- **Purpose:** hook a tap-off box to its trunking. The claw must swing shut, pull, and block an interlock bar until it is home.
- **Datum:** the claw's pivot with the clamp home; distances run rearward and outward.
- **Pivot:** an 8 mm pin in a fork 8.5 mm wide. It travels 30 mm rearward from home and 1.5 mm forward.
- **Fixed cam pin:** 6 mm, at 57 rearward, 22.5 outward.
- **Trunking at home:** outer surface at 10 outward; notch 20 mm wide and 7 mm deep, its front edge at 55 rearward.
- **Sequence from fully back:** the first 8 mm of travel shut the claw, and the next 22 mm pull. Fully back, the hook must clear the trunking's surface.
- **Interlock bar:** front face at 45.7 rearward, spanning 32 to 42 outward. It slides behind the claw only when the clamp is home.
- **Load:** 1.25 kN on the hook.
- **Setting:** indoor machine hall. 4,000 a year, for upper and lower positions at both ends.

All the motion lies in one plane, so the claw can be a flat plate: 8 mm S355, laser cut, tumbled and zinc plated. Turned over, the same piece serves all four positions.

- **Bent slot, 6.3 mm wide:** its straight leg slides along the cam pin and holds the claw shut through the 22 mm pull and 1.5 mm past home. The short slanted leg swings the claw 9 degrees, which lifts the hook 2.5 mm clear of the trunking.
- **Hook:** 11 mm thick, reaching 6 mm into the 7 mm notch. The pull acts about 7 mm outside the pivot, so it turns the claw further in.
- **Tab:** it ends 1.3 mm in front of the interlock bar at home. A claw further back than that stands in the bar's way.
- **Strength:** behind the tab, if the 8.35 mm strip between the slot's straight leg and the trunking took the whole pull, it would see 1,250 / 67 + 1,250 × 8.2 / 93 = 129 MPa, well under 355.

The part in build123d (millimetres):

```python
"""Claw."""

from build123d import *

PLAY = 0.3  # of running fits
DEPTH = 252
TRUNK, NOTCH = 95, 16
SADDLE_T = 4
CLAW_T = 8
CLAW_OPEN = 9
CLAW_PIVOT = (-35, 85)
CLAW_PIN_D = 8
CAM_PIN = (22, 107.5)
CAM_D = 6
DRAW = 22
CLAMP_TRAVEL = (-1.5, 30)
TAIL_SEAL = 2.4
CRANK = (42, 24, 8)
CRANK_Y = DEPTH + TAIL_SEAL + CRANK[2]  # its rear face

y, z = CLAW_PIVOT
hook, shank, tab = SADDLE_T + NOTCH - y, TRUNK + 1 - z, CRANK_Y - DEPTH - 1 - y
home, knee, out = (Vector(CAM_PIN[0] - y - travel, CAM_PIN[1] - z) for travel in (CLAMP_TRAVEL[0], DRAW, CLAMP_TRAVEL[1]))
with BuildPart() as claw:
    with BuildSketch(Plane.YZ):
        Circle(9)
        Polygon((0, -9), (28, -9), (28, shank), (hook, shank), (hook, shank - 7), (hook + 11, shank - 7), (hook + 11, 26), (hook + 7, 30),
                (tab, 30), (tab, 40), (14, 40), (14, 9), (0, 9), align=None)
        for end in (home, out.rotate(Axis.Z, -CLAW_OPEN)):
            SlotCenterPoint((knee + end) / 2, end, CAM_D + PLAY, mode=Mode.SUBTRACT)
        Circle((CLAW_PIN_D + PLAY) / 2, mode=Mode.SUBTRACT)
    extrude(amount=CLAW_T / 2, both=True)

result = claw.part
```
